Cables climb the front of a robot's locker between its two posts. A removable orange cover has to shut this duct and carry a sensor bar.

Datum: midway between the posts, on their front plane; x runs to the right as seen from the front, and z = 0 is the top of the lowest rail.

- The posts' inner faces are at x = ±195, 30 deep; the posts end at z = 827.
- M4 screws come through the posts sideways, 15 behind the front plane, at z = 182, 412 and 782. They need threads in the cover.
- A flat bar and a console lie across the posts' front faces, the console reaching 1 behind the plane.
- The sensor bar, 0.32 kg, screws on from behind with two M4 at x = ±100, z = 34.
- Cables come out at (-24, 34), (0, 508) and (24, 742). Their plugs need a 16 mm hole. Slit rubber grommets for that hole then snap into the upper two.
- Cables in the duct begin 13 behind the front plane.
- 20 a year.

Threads are wanted on the sides, so the panel is a shallow channel: 2 mm aluminium 5052, laser-cut, with a 25 mm flange folded back along each post. Press-in M4 nuts sit in three 5.4 mm holes per flange. The flanges also stiffen the long edges of a sheet 826 mm long. The flat between them, 390 mm wide, can still drum, at some 30 Hz; if it does, a self-adhesive damping pad 2 mm thick on its back quiets it and clears the cables.

The face lies 2 mm behind the posts' front plane, so bar and console sit flat on the posts without touching it. The nut holes are therefore 13 mm behind the face. The panel is 389.5 mm wide, which leaves 0.25 mm a side for paint and for fitting it between the posts. It ends 1 mm below their tops.

Three 16 mm holes pass the cables with their plugs on, and two 4.5 mm holes take the sensor bar's screws. The orange is powder coat, put on after folding.

The model, in CadQuery:

```python
"""Front panel. Its origin is the middle of its face, 2 behind the posts' front plane and 413 above the lowest rail's top.

x runs to the right as seen from the front, y up and z forward. The heights below count from the floor, where that rail's top is at 378.
"""

import cadquery as cq

CLEAR = {3: 3.4, 4: 4.5, 5: 5.5, 6: 6.6, 8: 9, 10: 11, 12: 13}  # clearance holes by thread
BASE_H = 352
CLINCH_HOLE = 5.4
LOCKER_W = 450
POST_TOP = 1205
POST, RAIL = 30, 20
POST_X = (LOCKER_W - POST) / 2
INNER_X = POST_X - POST / 2
FOOT_T = 6
POST_Z = BASE_H + FOOT_T
FLOOR_Z = POST_Z + RAIL
PANEL_T = 2
BEND_R = PANEL_T  # inside the bend
RECESS = 2
FLANGE = 25
PANEL_SCREW_ZS, PANEL_PLAY = (560, 790, 1160), 0.25  # heights of the screws through the posts, and the play on each side
SENSOR_BAR_Z = 412
SENSOR_SCREW_X = 100
CABLE_HOLE = 16
SENSOR_CABLE = (-24, SENSOR_BAR_Z)
SCANNER_CABLE = (0, 886)
CONSOLE_CABLE = (24, 1120)


def panel(length, half=INNER_X):
    """An orange panel between two bars: its face lies on z = 0, a flange goes back along each bar."""
    base = cq.Workplane("XY", origin=(0, 0, -FLANGE))
    outside = (
        base.box(2 * half, length, FLANGE, centered=(True, True, False))
        .edges("|Y and >Z")
        .fillet(BEND_R + PANEL_T)
    )
    inside = (
        base.box(2 * (half - PANEL_T), length, FLANGE - PANEL_T, centered=(True, True, False))
        .edges("|Y and >Z")
        .fillet(BEND_R)
    )
    return outside.cut(inside)


PANEL_L, PANEL_MID, FLANGE_SCREW = POST_TOP - 1 - FLOOR_Z, (POST_TOP - 1 + FLOOR_Z) / 2, RECESS - POST / 2


def make_rear_panel():
    """The channel with its nut holes, before those for cables and sensor bar. It comes off forward, once bar, console and the handle that crosses in front of it are off the posts."""
    nut_holes = (
        cq.Workplane("YZ")
        .pushPoints([(z - PANEL_MID, FLANGE_SCREW) for z in PANEL_SCREW_ZS])
        .circle(CLINCH_HOLE / 2)
        .extrude(INNER_X, both=True)
    )
    return panel(PANEL_L, INNER_X - PANEL_PLAY).cut(nut_holes)


result = (
    make_rear_panel()
    .copyWorkplane(cq.Workplane("XY"))
    .pushPoints([(x, SENSOR_BAR_Z - PANEL_MID) for x in (-SENSOR_SCREW_X, SENSOR_SCREW_X)])
    .hole(CLEAR[4])
    .copyWorkplane(cq.Workplane("XY"))
    .pushPoints([(x, z - PANEL_MID) for x, z in (SENSOR_CABLE, SCANNER_CABLE, CONSOLE_CABLE)])
    .hole(CABLE_HOLE)
)
```
